Inside the rear bay of a battery module, a two-pole fuse holder clips to a short DIN rail. This part holds the rail off the bulkhead so that the holder's front comes through the rear panel.

- The rail's underside must lie 31.7 mm from the bulkhead's face and parallel to it.
- The rail is 34 mm long, of the 35 x 7.5 hat type. It has one slot, 15 x 5.3 mm, along its length, for M4 screws put in from the front.
- The rail must neither turn nor slide.
- Holder, carrier and fuses weigh about 0.13 kg. A hand tilting the fuses out pulls with up to 30 N, away from the bulkhead.
- The bulkhead is painted 1.2 mm steel; this part stays on it for life.
- Indoor air up to 55 °C; 2,000 a year.

A hat-shaped strip reaches the 31.7 mm with four bends and stands on two feet, so a pull at the rail doesn't twist it. A single-legged Z would. It is 1.2 mm DC01, 21 mm wide, turret punched and folded, then spot welded to the bulkhead and powder coated with it. The feet end 36.5 mm either side of the middle, which leaves room for the welding electrodes outside the legs.

Two M4 collars lie 9.6 mm apart. Their screws lie at both ends of the rail's one slot and clamp it, so the rail neither turns nor slides. Each collar doubles the thread to 2.4 mm.

The weakest section is across the two holes, where 21 - 8 = 13 mm of sheet remains. With 30 N in the middle of the 45 mm span and the ends taken as free, the stress is 30 x 45/4/(13 x 1.2²/6) = 108 MPa. The collars and the rail add to that section.

The part in CadQuery (millimetres):

```python
"""Fuse bracket. The rail runs along x, with its front at z = 0 and its underside at z = -7.5; the bulkhead's face is at z = -39.2."""

import cadquery as cq

D = 660
T, R = 1.2, 1.2  # sheet thickness and inside bend radius
LAP = 14
COLLAR = 1.2  # height of tapped collars
BEZEL, REAR = 34, D - T
BAT_L = 151
BAT_W = 65
SLACK_L = 4
TRAY_L = 3 * BAT_L + BAT_W + 2 * T + SLACK_L
TRAY_Y = BEZEL + 6
BULKHEAD = TRAY_Y + TRAY_L
NOSE = 45
RAIL_H = 7.5
RAIL_SCREWS = [(-4.8, 0), (4.8, 0)]
HOLDER_Z = -54


def collar(body, places, under=T, thread=3):
    """Extruded and tapped holes in the sheet whose front lies so far under z = 0."""
    seats = cq.Workplane("XY", origin=(0, 0, -under)).pushPoints(places)
    collars = seats.circle((thread + T) / 2).extrude(-(T + COLLAR))
    holes = seats.circle(thread / 2).extrude(-(T + COLLAR))
    return body.union(collars).cut(holes)


y, foot, top = NOSE / 2, BULKHEAD + T - REAR - HOLDER_Z, -RAIL_H - T

bracket = (
    cq.Workplane("YZ")
    .polyline([
        (-y - LAP, foot), (-y, foot), (-y, top), (y, top), (y, foot), (y + LAP, foot),
        (y + LAP, foot + T), (y + T, foot + T), (y + T, top + T),
        (-y - T, top + T), (-y - T, foot + T), (-y - LAP, foot + T),
    ])
    .close()
    .extrude(10.5, both=True)
)

# inside and outside of each bend
for side in (-1, 1):
    for corner_y, corner_z, radius in [
        (y, top, R),
        (y + T, top + T, R + T),
        (y + T, foot + T, R),
        (y, foot, R + T),
    ]:
        corner = cq.selectors.NearestToPointSelector((0, side * corner_y, corner_z))
        bracket = bracket.edges("|X").edges(corner).fillet(radius)

result = collar(bracket, RAIL_SCREWS, under=RAIL_H, thread=4)
```
